Here the customer wires up a servo motor. The box stands on a flat of the rear shield, with the power leads' hole as datum.
- The flat runs from 19 mm in front to 26 mm behind, 90 mm wide. M5 threads lie 9 mm in front and 14 mm behind, 32 mm to each side. A second lead hole is 20 mm to the right, seen from behind. Both holes are 17 mm; above each, the leads pass the box's floor in a grommet for a 14 mm hole.
- Facing forwards, side by side: an M32 gland, 43.5 mm over its corners, and a receptacle with a 35 mm square flange, 25.6 mm barrel and M3 screws on a 27 mm square.
- Inside: a terminal board 67 x 18 mm on two M4 screws 56 mm apart, its lugs 12 mm above its base; a signal socket on two M3 screws 19 mm apart; two M4 earth screws.
- A lid on two M4 screws.

Box and lid may rise 80 mm. IP65, coolant, 2,000 a year.

Gland and receptacle set the front: 43.5 and 35 mm side by side, with small gaps between and beside them, fill a box 92 mm wide and 48 mm high there. That wall is 10 mm thick, for the gland's thread and for blind M3 holes that cannot leak. Thick and thin sections with many threads suit gravity die casting in A356. The other walls are about 4 mm and the floor 3 mm.

From the front, the rim falls at 20 degrees to 17 mm at the rear. The terminal lugs then lie 4 mm above the rim beside them, and tools reach them from behind.

The foot, 42 x 82 mm, has a raised land that stands metal to metal on the shield. It leaves 1.2 mm for a 1.5 mm gasket round it, so the screws cannot crush the rubber. Board, socket and earth screws sit on bosses cast with the floor. Two round seats in the rim receive the lid's stops.

The part in CadQuery (millimetres):

```python
"""Terminal box.

x points to the rear, y to the right seen from behind, z up from the box's underside.
The power leads' hole is at x = 3, y = 0, and the shield's flat at z = -4.2.
"""

from math import atan2, degrees, hypot, radians, tan
import cadquery as cq

DIE_DRAFT = 2
BOSS_M4 = 11
LEADS_X = 264
POWER_Y = 0
SIGNAL_Y = 20
BOX_X, BOX, BOX_H, BOX_LAND, BOX_SLOPE, BOX_DRAFT, BOX_R, FOOT_H = 261, 92, 48, 7, 20, 1, 1.5, 3
ENTRY_Z, GLAND_Y, GLAND_THREAD, SOCKET_Y = 24, -22, 32, 22
SOCKET_PITCH = 27
SOCKET_HOLE = 27
LID_SCREWS = [(-36, 41, 51.5), (41, -41, 24)]  # x, y, height at which the screw's head sits on the lid
BOX_WALL = 4
BOX_FRONT_WALL = 10
BOX_FLOOR = 3
LID_BOSS_R = 8
FOOT_X, FOOT_L, FOOT_W, FOOT_R, FOOT_SCREW_X, FOOT_PITCH = 6, 42, 82, 5, 5.5, (23, 64)
GASKET_GAP = 1.2
GASKET_W = 3.5
GASKET_PLAY = 0.3
GROMMET_HOLE = 14
STOP_SEAT_D = 7.5
STOP_SINK = 1.5
BOARD_X = 30
BOARD_Z = 15
BOARD_PITCH = 56
EARTH_X = -25
EARTH_PITCH = 13
HEADER_X = -18
HEADER_Y = 27.5
HEADER_Z = 12
HEADER_PITCH = 19
HEADER_RIB_W = 8
FLOOR_GRIP = GASKET_GAP + FOOT_H + BOX_FLOOR
M3_BLIND = (3, 2.5, 6, 7.5)
M4_BLIND = (4, 3.3, 9, 11)
CLEAR_M5 = 5.5


def slope(angle):
    return tan(radians(angle))


def corners(pitch):
    return [(i * pitch[0] / 2, j * pitch[1] / 2) for i, j in ((1, 1), (-1, 1), (-1, -1), (1, -1))]


def rim_z(x):
    """Height of the box's sloping rim."""
    return BOX_H - (x + BOX / 2 - BOX_LAND) * slope(BOX_SLOPE)


HEADER_SCREWS = [(HEADER_X, HEADER_Y - HEADER_PITCH / 2), (HEADER_X, HEADER_Y + HEADER_PITCH / 2)]
FOOT_SCREWS = [(FOOT_SCREW_X + x, y) for x, y in corners(FOOT_PITCH)]
GROMMETS = [(LEADS_X - BOX_X, POWER_Y), (LEADS_X - BOX_X, SIGNAL_Y)]
BOARD_SCREWS = [(BOARD_X, -BOARD_PITCH / 2), (BOARD_X, BOARD_PITCH / 2)]
EARTHS = [(EARTH_X, EARTH_PITCH / 2), (EARTH_X, -EARTH_PITCH / 2)]  # the bonding leads' screw, and the supply's
STOPS = [(x, y, rim_z(x) - STOP_SINK) for x, y, _ in LID_SCREWS]


def blind_thread(thread, drill, thread_l, drill_l):
    """What a drill and a tap take out below z = 0."""
    return (
        cq.Workplane("XZ")
        .polyline([(0, 0), (thread / 2, 0), (thread / 2, -thread_l), (drill / 2, -thread_l), (drill / 2, -drill_l),
                   (0, -drill_l - drill / 2 * slope(20))])
        .close()
        .revolve(360, (0, 0, 0), (0, 1, 0))
        .val()
    )


def rounded(length, width, radius):
    return cq.Sketch().rect(length, width).vertices().fillet(radius)


def box_room():
    """The room inside the box, with the bosses for terminal board, earth screws and signal socket standing in it."""
    side = BOX / 2 - BOX_WALL
    front_x = BOX_FRONT_WALL - BOX / 2
    (x0, y0, _), (x1, y1, _) = LID_SCREWS
    boss, r = LID_BOSS_R, LID_BOSS_R / 2
    # a rectangle, less the two corners that hold the lid's screws
    room = (
        cq.Workplane("XY", origin=(0, 0, BOX_H))
        .moveTo(front_x, -side)
        .lineTo(x1 - boss, -side)
        .lineTo(x1 - boss, y1 + boss - r)
        .tangentArcPoint((x1 - boss + r, y1 + boss), relative=False)
        .lineTo(side, y1 + boss)
        .lineTo(side, side)
        .lineTo(x0 + boss, side)
        .lineTo(x0 + boss, y0 - boss + r)
        .tangentArcPoint((x0 + boss - r, y0 - boss), relative=False)
        .lineTo(front_x, y0 - boss)
        .close()
        .extrude(BOX_FLOOR - BOX_H, taper=DIE_DRAFT - 0.5)
    )
    # round the floor's edges and the six sharp upright ones
    sharp = [(front_x, -side), (x1 - boss, -side), (side, y1 + boss), (side, side), (x0 + boss, side), (front_x, y0 - boss)]
    edges = room.faces("<Z").edges().vals()
    edges += [room.edges(cq.selectors.NearestToPointSelector((x, y, (BOX_H + BOX_FLOOR) / 2))).val() for x, y in sharp]
    room = room.newObject(edges).fillet(1.5)

    floor = cq.Workplane("XY", origin=(0, 0, BOX_FLOOR))
    room = room.cut(floor.pushPoints(BOARD_SCREWS).circle(BOSS_M4 / 2).extrude(BOARD_Z - BOX_FLOOR, taper=DIE_DRAFT))
    room = room.cut(
        cq.Workplane("XY", origin=(EARTH_X, 0, BOX_FLOOR))
        .slot2D(EARTH_PITCH + BOSS_M4, BOSS_M4, 90)
        .extrude(BOARD_Z - BOX_FLOOR, taper=DIE_DRAFT)
    )
    rib_w = HEADER_RIB_W + 1
    for (x, y), (end_x, end_y) in (
        ((HEADER_X, side), HEADER_SCREWS[0]),
        (LID_SCREWS[1][:2], BOARD_SCREWS[0]),  # a web, so that the die has no thin blade there
    ):
        room = room.cut(
            cq.Workplane("XY", origin=(x, y, BOX_FLOOR))
            .slot2D(2 * hypot(end_x - x, end_y - y) + rib_w, rib_w, degrees(atan2(end_y - y, end_x - x)))
            .extrude(HEADER_Z - BOX_FLOOR, taper=DIE_DRAFT)
        )
    return room


def foot_outline(inset=0):
    return cq.Workplane("XY", origin=(FOOT_X, 0, 0)).placeSketch(
        rounded(FOOT_L - 2 * inset, FOOT_W - 2 * inset, FOOT_R - inset)
    )


def box_outside():
    """Walls and foot with their draft; the front stands 2 proud until it is milled square."""
    return (
        cq.Workplane("XY", origin=(-1, 0, BOX_H))
        .placeSketch(rounded(BOX + 2, BOX, BOX_R))
        .extrude(-BOX_H, taper=BOX_DRAFT)
        .union(foot_outline().extrude(-FOOT_H, taper=DIE_DRAFT))
        .edges(cq.selectors.BoxSelector(
            (FOOT_X - FOOT_L / 2 - 1, -FOOT_W / 2 - 1, -0.5),
            (FOOT_X + FOOT_L / 2 + 1, FOOT_W / 2 + 1, 0.5),
            boundingbox=True,
        ))
        .fillet(1.5)
    )


def at_points(workplane, cutter):
    """The cutter at each of the workplane's points."""
    return workplane.eachpoint(lambda loc: cutter.moved(loc), True)


box = box_outside().cut(box_room())
# mill the front square and the rim to its slope
box = box.intersect(
    cq.Workplane("XZ")
    .polyline([(-BOX / 2, -10), (BOX / 2 + 2, -10), (BOX / 2 + 2, rim_z(BOX / 2 + 2)), (-BOX / 2, rim_z(-BOX / 2))])
    .close()
    .extrude(BOX, both=True)
)
# the land that stands on the rear shield, inside the gasket
box = box.union(foot_outline(GASKET_W + GASKET_PLAY).extrude(-FOOT_H - GASKET_GAP))

# entries for gland and receptacle
cutter = blind_thread(*M3_BLIND)
for y, d in ((GLAND_Y, GLAND_THREAD), (SOCKET_Y, SOCKET_HOLE)):
    front = cq.Plane(origin=(-BOX / 2, y, ENTRY_Z), xDir=(0, -1, 0), normal=(-1, 0, 0))
    box = box.cut(cq.Workplane(front).circle(d / 2).extrude(-BOX_FRONT_WALL - 2))
socket = cq.Plane(origin=(-BOX / 2, SOCKET_Y, ENTRY_Z), xDir=(0, -1, 0), normal=(-1, 0, 0))
box = box.cut(at_points(cq.Workplane(socket).rarray(SOCKET_PITCH, SOCKET_PITCH, 2, 2), cutter))

# holes in floor, bosses and rim
box = box.cut(at_points(cq.Workplane("XY").pushPoints([(x, y, HEADER_Z) for x, y in HEADER_SCREWS]), cutter))
for places, d in ((FOOT_SCREWS, CLEAR_M5), (GROMMETS, GROMMET_HOLE)):
    box = box.cut(
        cq.Workplane("XY", origin=(0, 0, BOX_FLOOR)).pushPoints(places).circle(d / 2).extrude(-FLOOR_GRIP)
    )
for stop in STOPS:
    box = box.cut(cq.Workplane("XY", origin=stop).circle(STOP_SEAT_D / 2).extrude(3 * STOP_SINK))
cutter = blind_thread(*M4_BLIND)
places = [(x, y, BOARD_Z) for x, y in (*BOARD_SCREWS, *EARTHS)] + STOPS
box = box.cut(at_points(cq.Workplane("XY").pushPoints(places), cutter))

result = box
```
